This rail joins the front and rear legs on the right of a side table. It also carries one edge of the top and one end of a bar from which a magazine sling hangs.

Datum: middle of its length, in the legs' middle plane, at the table surface, flush with the rail. Plus is rearward.

- Leg faces at ±212.5 mm; mortises 8 x 28 mm, round-ended, 24 mm deep, centred 24 mm down and 5 mm outboard. Another rail's tenon shares each leg up to the 45° diagonal through ±227.5 mm.
- Top: front edge at -67.5 mm, side edge 12.5 mm inboard; show a 0.5 mm line. Its tongue, 5.9 mm thick and 8 mm down, starts at -62.5 mm, runs to the rear leg and ends 5 mm inboard.
- Bar: 40 x 10 mm, half-round edges, centred at -17.5 mm and 21 mm down, ending 1 mm inboard.
- A loose rod behind the bar, 20 mm down, ends 15 mm inboard and must be kept in.

Loads: 200 N from the top, 50 N from the bar, 41 Nm at a joint. Dark 1960s surroundings. 200 a year.

Two recesses have to share one inner face without weakening the joints. A 24 mm thickness puts that face 12 mm inboard, which gives the 0.5 mm line beside the top and leaves the rod 3 mm of play.

The groove for the tongue is 6 mm high and 8 mm deep. It starts at -66 mm, 1.5 mm behind the top's front edge, so its round end stays hidden, and runs out at the rear end, which the leg covers. The bar's housing is 40.2 x 10.2 mm with round ends, as a router leaves it, and 12 mm deep. That keeps 12 mm of wood behind it and 4.9 mm between it and the groove. Below the groove the face is plain where the rod's end meets it.

At 40 mm high the rail covers the bar from the side. The tenons, 7.9 x 27.9 mm with mitred tips, lie outboard of both recesses. Under 41 Nm they see about 47 MPa; rosewood bears roughly 115.

It is solid rosewood, sawn from planed stock, routed and oiled, with the glue faces left bare.

The model, in CadQuery:

```python
"""Right rail. Its +x end is at the rear."""

import cadquery as cq

WIDTH = 485
LEG = 30
RAIL_T, RAIL_H, RAIL_R = 24, 40, 1
CORNER = (WIDTH - LEG) / 2  # middle of the table to the middle of a leg or rail
SHOULDER = CORNER - LEG / 2
INNER = CORNER - RAIL_T / 2
MORTISE_W, MORTISE_H = 8, 28
MORTISE_DROP = 24  # top of the frame to the middle of the mortise
OUTBOARD = 5  # the joint lies this far outside the middle of leg and rail, which lengthens the tenon
GLUE_PLAY, MITRE_GAP = 0.1, 0.5
TENON_W, TENON_H = MORTISE_W - GLUE_PLAY, MORTISE_H - GLUE_PLAY
TENON_END = CORNER - MITRE_GAP  # where the mitre crosses the rail's centre line
TOP_T, TOP_DEPTH = 12, 283
TOP_FRONT = INNER - TOP_DEPTH
GROOVE_W, GROOVE_DEPTH, GROOVE_DROP = 6, 8, 8
GROOVE_START = TOP_FRONT + 1.5  # it stops just behind the top's front edge, out of sight
BATTEN_W, BATTEN_T, BATTEN_GAP = 40, 10, 4  # the sling's bar; the gap between it and the top passes the sling's cloth, but not the rod
HOUSING_DEPTH, HOUSING_PLAY = 12, 0.2
BATTEN_FRONT, BATTEN_DROP = TOP_FRONT + 30, TOP_T + BATTEN_GAP + BATTEN_T / 2
BATTEN_Y = BATTEN_FRONT + BATTEN_W / 2
INNER_FACE = cq.Plane.named("XZ", origin=(0, RAIL_T / 2, 0))  # of a rail, looking into the wood


def rail():
    """Lies along x under its origin; the inner face is +y."""
    bar = (
        cq.Workplane("XY")
        .box(2 * SHOULDER, RAIL_T, RAIL_H)
        .edges("|X")
        .fillet(RAIL_R)
        .translate((0, 0, -RAIL_H / 2))
    )
    # plan of the rail between its mitres
    mitres = (
        cq.Workplane("XY")
        .polyline([
            (-TENON_END - RAIL_T / 2, -RAIL_T / 2),
            (TENON_END + RAIL_T / 2, -RAIL_T / 2),
            (TENON_END - RAIL_T / 2, RAIL_T / 2),
            (-TENON_END + RAIL_T / 2, RAIL_T / 2),
        ])
        .close()
        .extrude(-RAIL_H)
    )
    tenons = (
        cq.Workplane("YZ")
        .center(-OUTBOARD, -MORTISE_DROP)
        .slot2D(TENON_H, TENON_W, 90)
        .extrude(WIDTH / 2, both=True)
        .intersect(mitres)
    )
    return bar.union(tenons)


groove = (
    cq.Workplane(INNER_FACE)
    .center((GROOVE_START + CORNER) / 2, -GROOVE_DROP)
    .slot2D(CORNER - GROOVE_START, GROOVE_W)
    .extrude(GROOVE_DEPTH)
)
housing = (
    cq.Workplane(INNER_FACE)
    .center(BATTEN_Y, -BATTEN_DROP)
    .slot2D(BATTEN_W + HOUSING_PLAY, BATTEN_T + HOUSING_PLAY)
    .extrude(HOUSING_DEPTH)
)

result = rail().cut(groove).cut(housing)
```
